This piece joins a bought wheel to its gearmotor shaft in a small combat robot. Four a year.

The wheel has a polypropylene centre, 22 mm wide, with a 12.7 mm bore. The shaft is 6 mm, with a shoulder 8 mm across. From that shoulder to the face of the outer axle bush there is 24.5 mm, and the wheel's inner face must run 2 mm from the shoulder.

A parallel key, 2 x 2 x 10 mm with round ends, stands to a radius of 3.8 mm. It covers 5.5 to 15.5 mm from the shoulder.

Stall torque is 1 N m in either direction, with sharp reversals. The wheel must not creep on its seat. It has to slide off the shaft once the outer bush is removed.

A key drives the hub, so the main question is how hard it presses. At 1 N m the force is 1 / 0.003 = 333 N. On a key side 0.8 mm high and 8 mm long, that is about 52 MPa. 6061 takes this well; the wheel's own polypropylene would not.

The hub is turned in one chucking, with a reamed 6 mm bore, so that the wheel runs true. Its body is 12.7 mm across and knurled, and the wheel is pressed on. The knurl bites into the plastic and stops it creeping. A flange, 20 mm across and 2 mm thick, sets the wheel's distance from the shoulder.

Overall length is 24 mm, which leaves 0.5 mm of end play. The keyway is broached right through to a radius of 4 mm, 0.2 mm above the key, so the hub slides off without tools. A 0.5 mm chamfer leads it into the wheel.

The model, in FreeCAD:

```python
"""Wheel hub. Knurled where the wheel is pressed on."""

import FreeCAD as App
import Part
from FreeCAD import Vector

LEAD_IN, SMALL_LEAD_IN = 0.5, 0.3
WHEEL_BORE = 12.7
WHEEL_HUB_FLANGE_D, WHEEL_HUB_FLANGE_T, WHEEL_HUB_L = 20, 2, 24  # 0.5 of end play
SHAFT_D = 6
KEY_B = 2
KEYWAY_TO = 4


def rims(part, d, z):
    """The round edges of a diameter at a height."""
    return [
        e for e in part.Edges
        if isinstance(e.Curve, Part.Circle)
        and abs(e.Curve.Radius - d / 2) < 1e-3
        and abs(e.Curve.Center.z - z) < 1e-3
    ]


hub = Part.makeCylinder(WHEEL_HUB_FLANGE_D / 2, WHEEL_HUB_FLANGE_T)
hub = hub.fuse(Part.makeCylinder(WHEEL_BORE / 2, WHEEL_HUB_L)).removeSplitter()
hub = hub.cut(Part.makeCylinder(SHAFT_D / 2, WHEEL_HUB_L))
hub = hub.makeChamfer(LEAD_IN, rims(hub, WHEEL_BORE, WHEEL_HUB_L))
hub = hub.makeChamfer(SMALL_LEAD_IN, rims(hub, SHAFT_D, 0))
hub = hub.cut(Part.makeBox(KEYWAY_TO, KEY_B, WHEEL_HUB_L, Vector(0, -KEY_B / 2, 0)))

result = hub
Part.show(result)
```
